Design the wall that closes a drone's equipment bay toward its engine. It stands upright between two parallel decks, 62 mm apart and 2 mm thick, and between two spars whose inner faces are 276 mm apart.

Datum is the middle of that opening. Each deck has four slots, 16.15 x 2.3 mm, at x = ±28 and ±100. Two coolant hoses of 14 mm pass at x = ±104, 15 mm up, in grommets that need an 18 mm hole in a 2 mm panel. Three 3 mm leads pass 22 mm up: one at x = 64, two at x = -64 and -70.

The engine's air filter ends 7 mm behind the wall. The crankcase runs at 95 °C and shakes at 150 Hz. Two silencers at 350 °C, 38 mm across, hang at x = ±100, their axes 56 mm below the datum; the nearer one ends 61 mm behind the wall. The decks' posts carry the main loads. Thirty a year.

This is a flat closing panel with known holes, so it is routed from 2 mm phenolic laminate. That suits the slots and grommets, and a thermoset doesn't soften beside a 95 °C engine. The nearer silencer's end radiates 8.5 kW/m² at 350 °C, of which the wall's lower edge catches about 7 %, or 0.6 kW/m². With 20 W/m²K lost over both faces, that warms it by some 30 °C, which phenolic bears too.

The panel is 275.6 mm long, which leaves 0.2 mm at each spar, and 62 mm high. Four tabs above and four below enter the deck slots. They stand 1.8 mm proud, so they stay below the decks' outer faces. Their tips are chamfered to find the slots, and a 2.2 mm relief beside each root lets the panel's edge seat flat on the deck. The slots leave 0.3 mm of play across the sheet, in which the panel would rattle, so its lower edge and tabs are bonded to the deck with epoxy. The upper ones stay dry, so that the upper deck can be lifted off.

The hoses get two 18 mm holes. The leads get two openings of 16 x 9 mm at x = ±67, wide enough for both leads on the one side. Bare laminate edges can chafe through a lead that the engine shakes, so each opening is lined with 43 mm of silicone edging for a 2 mm panel, 1 mm thick, glued on with silicone adhesive once the leads are through; the 14 x 7 mm left still takes two 3 mm leads 6 mm apart. The holes are symmetrical left to right, so either face may point to the engine; only top and bottom matter. Everything else stays closed against the engine's heat.

The model, in CadQuery:

```python
"""Firewall, drawn lying flat: x runs along it, y is up, and z = 0 is the middle of its thickness."""

import cadquery as cq

SIDES = (1, -1)

PLATE = 2
Z_MID, BODY_GAP = 453, 62
TAB, TAB_HIGH, TAB_LEAD, TAB_RELIEF = 16, 1.8, 0.8, 2.2
WALL_GAP = 0.2
SPAR_X = 139
NOSE_Y = -485
TAIL_Y = 372
INNER_HALF = SPAR_X - PLATE / 2 - WALL_GAP
WALLS = {  # from, to and the tabs' places along each
    "spar": (NOSE_Y + PLATE / 2 + WALL_GAP, TAIL_Y, (-450, -375, -245, -150, -50, 50, 120, 240, 320)),
    "side": (-190, 112, (-157, -22, 67)),
    "ear": (-31, 31, (0,)),
    "cross": (-INNER_HALF, INNER_HALF, (-100, -28, 28, 100)),
    "nose": (-SPAR_X - 1, SPAR_X + 1, (-88, -29, 29, 88)),
}
HOSE_HOLE_D = 18
PUMP_X = 104
HOSE_Z = 468

HOSE_HOLES = [(s * PUMP_X, HOSE_Z - Z_MID) for s in SIDES]
kind = "cross"
openings = [(s * 67, 16, 9, 22) for s in SIDES]  # for the leads; each is lined with 43 mm of silicone edging, 1 thick
radius = 4

start, end, tabs = WALLS[kind]
edge = BODY_GAP / 2
top = edge + TAB_HIGH

# along the upper edge, down the end and back along the lower edge
outline = cq.Workplane("XY").moveTo(start, edge)
for s in SIDES:
    for tab in tabs[::s]:
        near, far = tab - s * TAB / 2, tab + s * TAB / 2
        outline = (
            outline.lineTo(near - s * TAB_RELIEF, s * edge)
            .threePointArc((near - s * TAB_RELIEF / 2, s * (edge - TAB_RELIEF / 2)), (near, s * edge))
            .lineTo(near, s * (top - TAB_LEAD))
            .lineTo(near + s * TAB_LEAD, s * top)
            .lineTo(far - s * TAB_LEAD, s * top)
            .lineTo(far, s * (top - TAB_LEAD))
            .lineTo(far, s * edge)
            .threePointArc((far + s * TAB_RELIEF / 2, s * (edge - TAB_RELIEF / 2)), (far + s * TAB_RELIEF, s * edge))
        )
    if s == 1:
        outline = outline.lineTo(end, edge).lineTo(end, -edge)
    else:
        outline = outline.lineTo(start, -edge)

part = outline.close().extrude(PLATE / 2, both=True)

for along, length, high, up in openings:
    window = cq.Workplane("XY").box(length, high, 2 * PLATE).edges("|Z").fillet(radius)
    part = part.cut(window.translate((along, up, 0)))

part = part.cut(cq.Workplane("XY").pushPoints(HOSE_HOLES).circle(HOSE_HOLE_D / 2).extrude(PLATE, both=True))

result = part
```
